Inside the electronics tub of a spraying drone we need a carrier for the upper circuit board, which also anchors the tub's lid. One per craft, 2,000 a year.

Datum: centre of the carrier's underside, z up. It lies on four pillars at (±53, ±72) and is held by M4 screws from above. The board, 96 x 112 mm, lies at z = 10 with 2.9 mm tapping screws at (±43, ±51). A flight controller of 87 g is taped on top of it.

The lid's side walls are 61.8 mm from the middle, and its end walls 85 mm at the height of their screws. These are 2.9 mm tapping screws that come in horizontally through the end walls at x = ±30, z = 11. They also hold down the lid's gasket, a frame of sponge 4 mm wide and some 590 mm round, squeezed from 3 to 2 mm.

Cables come up from below at the middle of all four sides. The inside is dry, but the craft vibrates.

Board and controller weigh a few hundred grams at most. The lid's gasket asks more: 590 x 4 mm of sponge, at about 0.04 N/mm² when squeezed by a third, pushes the lid up with 94 N, or 24 N on each of its screws. These sit 23 mm inside the pillars, which makes about 540 N mm. Even a strip of bare plate 26 mm wide would bear that at 20 MPa, a fifth of the strength of moist PA6-GF30. So stiffness decides, against vibration and to keep the gasket squeezed. A 2.5 mm plate in PA6-GF30 with a rim standing 5 mm above it gives that with little material, as long as the rim is unbroken.

At 120 x 170 mm it nearly fills the lid, and its ends reach the end walls, so the lid's screws pull against solid bosses. The four screw blocks are hollowed from below, which avoids thick lumps that would sink. Slides at both ends of the mould carry the pins for these horizontal holes; everything else draws straight.

Four posts hold the board at z = 10, with blind pilots moulded in. This leaves room under the board's solder side.

Notches in the edges let the cables up: 20 mm wide and 26 mm deep at the ends, 22 mm wide and 11 mm deep at the sides. They are open outward, so a plug needn't be threaded through a hole. The rim runs on round all four notches, 2 mm thick and 5 mm high, and ends 2.5 mm below the board. If the notches cut it, only 98 x 2.5 mm of bare plate would be left between those at the sides, with a second moment of area of 128 mm⁴ against about 460 mm⁴ for the full width with its rims. With the rim round them it is about 430 mm⁴.

CAD program (build123d, mm):

```python
"""Shelf. Carries the hub board and the flight controller, and takes the lid's screws"""

import math
from build123d import *

DRAFT = 0.6
SKIN_DRAFT = 1.0
M3, M4, M5 = 3, 4, 5
CLEARANCE = {M3: 3.4, M4: 4.5, M5: 5.5}
PILOT_D, PILOT_DEPTH, BOSS_D = 2.4, 10, 7  # for the 2.9 tapping screws
TOWER_R = 6
PILLAR = (53, 72)
PILLAR_LENGTH = 100
POWER_BOARD = (120, 160, 2)
POWER_BOARD_Z = -59
SHELF, SHELF_RIM = (120, 170, 2.5), 5
SHELF_Z = POWER_BOARD_Z + POWER_BOARD[2] + PILLAR_LENGTH
SHELF_END_NOTCH, SHELF_SIDE_NOTCH = (20, 26), (11, 22)
HUB_SCREW = (43, 51)
HUB_Z = SHELF_Z + 10
LID_SCREW = (30, 54)
BASE = (Align.CENTER, Align.CENTER, Align.MIN)
QUARTERS = ((1, 1), (-1, 1), (-1, -1), (1, -1))


def both_sides(half):
    """The points of the +x half, and back along their mirror images."""
    return [*half, *[(-x, y) for x, y in reversed(half) if x]]


def four_corners(x, y):
    return [(sx * x, sy * y) for sx, sy in QUARTERS]


def across(y):
    """The upright plane at y that looks toward -y, with x and z as its axes."""
    return Plane.XZ.offset(-y)


def oblong(width, height, radius=0, at=(0, 0), plane=Plane.XY):
    with BuildSketch(plane) as shape:
        with Locations(at):
            RectangleRounded(width, height, radius) if radius else Rectangle(width, height)
    return shape.sketch


def drafted(sketch, height, angle=DRAFT):
    """The sketch drawn out by height, its sides leaning in by angle (out, if negative)."""
    base = Plane(sketch.face())
    with BuildPart() as prism:
        extrude(sketch, amount=height)
        sides = [face for face in prism.faces() if abs(face.normal_at().dot(base.z_dir)) < 0.5]
        draft(sides, Plane(base.origin, z_dir=base.z_dir * height), angle)
    return prism.part


def post(d, at, z0, z1, angle=DRAFT):
    """An upright boss or core pin, d across at z0 and narrowing toward z1."""
    with BuildPart() as pin:
        with Locations(Plane((*at, z0), z_dir=(0, 0, z1 - z0))):
            Cone(d / 2, d / 2 - abs(z1 - z0) * math.tan(math.radians(angle)), abs(z1 - z0), align=BASE)
    return pin.part


width, length, thickness = SHELF
screw_x, screw_z = LID_SCREW[0], LID_SCREW[1] - SHELF_Z
with BuildPart() as shelf:
    add(drafted(oblong(width, length, TOWER_R), thickness + SHELF_RIM, SKIN_DRAFT))
    with BuildPart(mode=Mode.SUBTRACT):  # the room within the rim, which runs on round the notches
        floor = Plane.XY.offset(thickness)
        add(drafted(oblong(width - 4, length - 4, TOWER_R - 2, plane=floor), SHELF_RIM, -SKIN_DRAFT))
        for side in (1, -1):
            add(drafted(oblong(SHELF_END_NOTCH[0] + 4, 2 * SHELF_END_NOTCH[1] + 4, 8 + 2, (0, side * length / 2), floor), SHELF_RIM, SKIN_DRAFT), mode=Mode.SUBTRACT)
            add(drafted(oblong(2 * SHELF_SIDE_NOTCH[0] + 4, SHELF_SIDE_NOTCH[1] + 4, 5 + 2, (side * width / 2, 0), floor), SHELF_RIM, SKIN_DRAFT), mode=Mode.SUBTRACT)
    for at in four_corners(screw_x, (length - PILOT_DEPTH) / 2):
        add(drafted(oblong(BOSS_D, PILOT_DEPTH, at=at), screw_z + BOSS_D / 2, SKIN_DRAFT))
        add(drafted(oblong(BOSS_D - 4, PILOT_DEPTH - 4, at=at), screw_z - BOSS_D / 2, SKIN_DRAFT), mode=Mode.SUBTRACT)
    for side in (1, -1):
        add(drafted(oblong(SHELF_END_NOTCH[0], 2 * SHELF_END_NOTCH[1], 8, (0, side * length / 2)), screw_z, -SKIN_DRAFT), mode=Mode.SUBTRACT)
        add(drafted(oblong(2 * SHELF_SIDE_NOTCH[0], SHELF_SIDE_NOTCH[1], 5, (side * width / 2, 0)), screw_z, -SKIN_DRAFT), mode=Mode.SUBTRACT)
        with Locations(across(side * length / 2)), Locations(both_sides([(screw_x, screw_z)])):
            Hole(PILOT_D / 2, PILOT_DEPTH - 1.5)
    add([post(BOSS_D - 0.5, at, 0, HUB_Z - SHELF_Z, SKIN_DRAFT) for at in four_corners(*HUB_SCREW)])
    add([post(PILOT_D, at, HUB_Z - SHELF_Z, 1.4) for at in four_corners(*HUB_SCREW)], mode=Mode.SUBTRACT)
    with Locations(four_corners(*PILLAR)):
        Hole(CLEARANCE[M4] / 2)

result = shelf.part
```
